The moving contact of a contactor is a copper finger, 16 x 5 mm, that rocks up to 3° on a pin. It needs a hard seat for its spring, a bearing for the pin, and a horn that takes the arc off its tip.

Measured along the finger from the pin's axis:
- The pin is 4 mm thick and lies 7.5 mm above the finger's upper face. It rests in ears 21.3 mm apart.
- The face is flat to 30 mm, bends 60° down (outside radius 10 mm), runs straight for 40.5 mm, then turns up 45°.
- A 4 mm rivet is at 1.5 mm.
- An M4 stud passes at 11 mm. Round it stands a spring, 7.5 mm inside and 11.5 mm outside, pressing with 134 N.
- An M5 setting screw passes 14 mm beyond the bend.
- The arc, up to 1,600 A, must run forward from the tip into a slot 4 mm wide.
- Quantity: 36,000 a year.

Copper is soft, and an arc soon eats it. I therefore lay a 1.5 mm steel plate over the finger, and let it do three jobs: seat the spring, hold the pin and carry the arc. At this volume it is blanked in a compound die, folded and zinc-plated.

The plate follows the finger's bend with an inside radius of 10 mm, so it lies flat on both sides of it. Two flanges fold up beside the spring. Their 4.1 mm holes hold the pin 7.5 mm above the copper, and they measure 20.6 mm over the outside, to stand between the ears.

The stud's hole is 6.5 mm. That leaves 1.25 mm round the M4 stud for the rocking, and still less than the spring's 7.5 mm bore, so the end coil has a full seat.

At the tip the plate turns up by 80° into the horn. It narrows from 16 to about 4 mm, the slot's width, which brings the arc's foot in line with the slot.

The part in OpenSCAD (millimetres):

```openscad
// Finger holder.

$fn = 96;

RIVET_HOLE = 4.1;
PIN_D = 4;
FINGER_W = 16;
FINGER_T = 5;
FINGER_UNDER = -12.5;
FINGER_BEND = 5;
HUMP_U = 30;
HUMP_ANGLE = 60;
FINGER_REACH = 40.5;
RIVET_U = 1.5;
STUD_U = 11;
REST_REACH = 14;
HOLDER_T = 1.5;
STUD_HOLE = 6.5;
SIDES = [-1, 1];
eps = 0.01;

function unit(v) = v / norm(v);

// The points of corner b between a and c, rounded by radius r.
function rounded(a, b, c, r) =
    r == 0 ? [b] :
    let (u = unit(a - b), v = unit(c - b),
         half_angle = acos(u * v) / 2,
         centre = b + unit(u + v) * r / sin(half_angle),
         from = b + u * r / tan(half_angle) - centre,
         first = atan2(from.y, from.x),
         sweep = sign(cross(b - a, c - b)) * (180 - 2 * half_angle),
         n = ceil($fn * abs(sweep) / 360))
    [for (i = [0 : n]) centre + r * [cos(first + sweep * i / n), sin(first + sweep * i / n)]];

// A face through corners [x, y, r], rounded where r is not 0.
module outline(corners) {
    n = len(corners);
    xy = [for (corner = corners) [corner[0], corner[1]]];
    polygon([for (i = [0 : n - 1])
        each rounded(xy[(i + n - 1) % n], xy[i], xy[(i + 1) % n], corners[i][2])]);
}

function k_factor(t, radius) = radius <= t ? 0.38 : radius <= 3 * t ? 0.43 : 0.5;

function allowance(t, radius, angle = 90) =
    PI / 180 * abs(angle) * (radius + k_factor(t, radius) * t);

FINGER_TOP = FINGER_UNDER + FINGER_T;

// Steel top plate: spring seat, two flanges for the pin, and the moving arc horn.
half = FINGER_W / 2;
side = allowance(HOLDER_T, 0.8);
rear = -4.5;
front = 15;
hump = allowance(HOLDER_T, FINGER_BEND + FINGER_T, HUMP_ANGLE);
nose = allowance(HOLDER_T, 3, 80);
toe = HUMP_U + hump + FINGER_REACH;
pin = half + side - FINGER_TOP - HOLDER_T - 0.8;

edge = [
    [rear, pin + 5, 4],
    [4, pin + 5, 4],
    [front, half + side + 3, 1],
    [front, half, 0],
    [toe + nose + 3, half, 2],
    [toe + nose + 14, 2, 1.5]
];

holes = [
    [STUD_U, 0, STUD_HOLE],
    [RIVET_U, 0, RIVET_HOLE],
    [HUMP_U + hump + REST_REACH, 0, 5.5],
    for (s = SIDES) [0, s * pin, PIN_D + 0.1]
];

module holder_flat() {
    difference() {
        outline(concat(edge, [for (i = [len(edge) - 1 : -1 : 0]) [edge[i][0], -edge[i][1], edge[i][2]]]));
        for (hole = holes)
            translate([hole[0], hole[1]])
                circle(d = hole[2]);
    }
}

// The part of the flat between two opposite corners, reaching eps into the bends beside it.
module leaf(low, high) {
    linear_extrude(HOLDER_T)
        intersection() {
            holder_flat();
            translate(low - [eps, eps])
                square(high - low + 2 * [eps, eps]);
        }
}

// A bend centred on the line from start to end; its children, placed as in the flat, swing with it.
// A positive angle bends up, a negative one down.
module bend(start, end, angle, radius) {
    line = end - start;
    middle = (start + end) / 2;
    turn = atan2(line.y, line.x);
    zone = allowance(HOLDER_T, radius, angle);
    hinge = angle > 0 ? HOLDER_T + radius : -radius;

    translate(middle)
        rotate(turn)
            translate([0, -zone / 2, hinge]) {
                rotate([90, 0, 90])
                    rotate(angle > 0 ? -90 : 90 + angle)
                        rotate_extrude(angle = abs(angle))
                            translate([radius, -norm(line) / 2])
                                square([HOLDER_T, norm(line)]);
                rotate([angle, 0, 0])
                    translate([0, -zone / 2, -hinge])
                        rotate(-turn)
                            translate(-middle)
                                children();
            }
}

module holder() {
    leaf([rear, -half], [HUMP_U, half]);

    bend([HUMP_U + hump / 2, half], [HUMP_U + hump / 2, -half], -HUMP_ANGLE, FINGER_BEND + FINGER_T) {
        leaf([HUMP_U + hump, -half], [toe, half]);
        bend([toe + nose / 2, half], [toe + nose / 2, -half], 80, 3)
            leaf([toe + nose, -half], [toe + nose + 14, half]);
    }

    for (m = [0, 1])
        mirror([0, m, 0])
            bend([rear, half + side / 2], [front, half + side / 2], 90, 0.8)
                leaf([rear, half + side], [front, pin + 5]);
}

holder();
```
